Between the turntable of a steered wheel and its slewing bearing, a part must transmit all wheel loads and let the cables through. Heights count from the turntable's top face, on the steering axis.

- Turntable: 15.9 mm thick, central bore 70 mm, twelve M8 threads on a 112 mm circle.
- Bearing's inner ring: bore 90 mm, lower face at 22 mm, twelve 9 mm holes on the same circle.
- A fixed ring gear surrounds the part from 4 to 22 mm up. Its bore is 160 mm.
- Seven cables pass through a rubber grip, 57 mm across when free and 12 mm thick. It sits from 6 to 18 mm up and must be squeezed by 1 mm.
- Loads: 2,550 N along the axis and 810 N m tilting.
- Turntable and bearing must share one axis. One per vehicle, 120 a year.

Everything here is round and must be concentric, so the hub is turned from C45 bar. Its body is 22 mm high, which sets the bearing at its height. At 134 mm across it supports the inner ring on both sides of the screw circle, and leaves 13 mm to the fixed ring gear.

Two spigots do the centring. The lower one is 69.95 mm across and 8 mm deep, for the turntable. The upper one is 89.97 mm across and 10 mm high, for the bearing.

Twelve 9 mm holes let long screws clamp bearing, hub and turntable together. The tilting load puts 4 × 810/(12 × 0.112) = 2.4 kN on the worst screw, which suits M8. The 56 mm bore squeezes the rubber grip by its 1 mm. Edges have 1 mm chamfers.

CAD program (CadQuery, mm):

```python
"""Slewing hub."""

import cadquery as cq

CLEAR = {3: 3.4, 4: 4.5, 5: 5.5, 6: 6.6, 8: 9, 10: 11, 12: 13.5}  # ISO 273, medium
HUB_D = 134
HUB_H = 22
HUB_SPIGOT = 70
HUB_BORE = 56
SLEW_D = 90
SLEW_IN = 112
SLEW_HOLES = 12

hub = (
    cq.Workplane("XY", origin=(0, 0, -8))
    .circle((HUB_SPIGOT - 0.05) / 2)
    .extrude(8)
    .faces(">Z")
    .workplane()
    .circle(HUB_D / 2)
    .extrude(HUB_H)
    .faces(">Z")
    .workplane()
    .circle((SLEW_D - 0.03) / 2)
    .extrude(10)
    .faces(">Z")
    .workplane()
    .hole(HUB_BORE)
)

# the end faces, then the rim of the flange
hub = hub.faces("<Z or >Z").edges().chamfer(1)
hub = hub.edges("%CIRCLE").edges(cq.selectors.RadiusNthSelector(-1)).chamfer(1)

hub = (
    hub.copyWorkplane(cq.Workplane("XY", origin=(0, 0, HUB_H)))
    .polarArray(SLEW_IN / 2, 15, 360, SLEW_HOLES)
    .hole(CLEAR[8], HUB_H)
)

result = hub
```
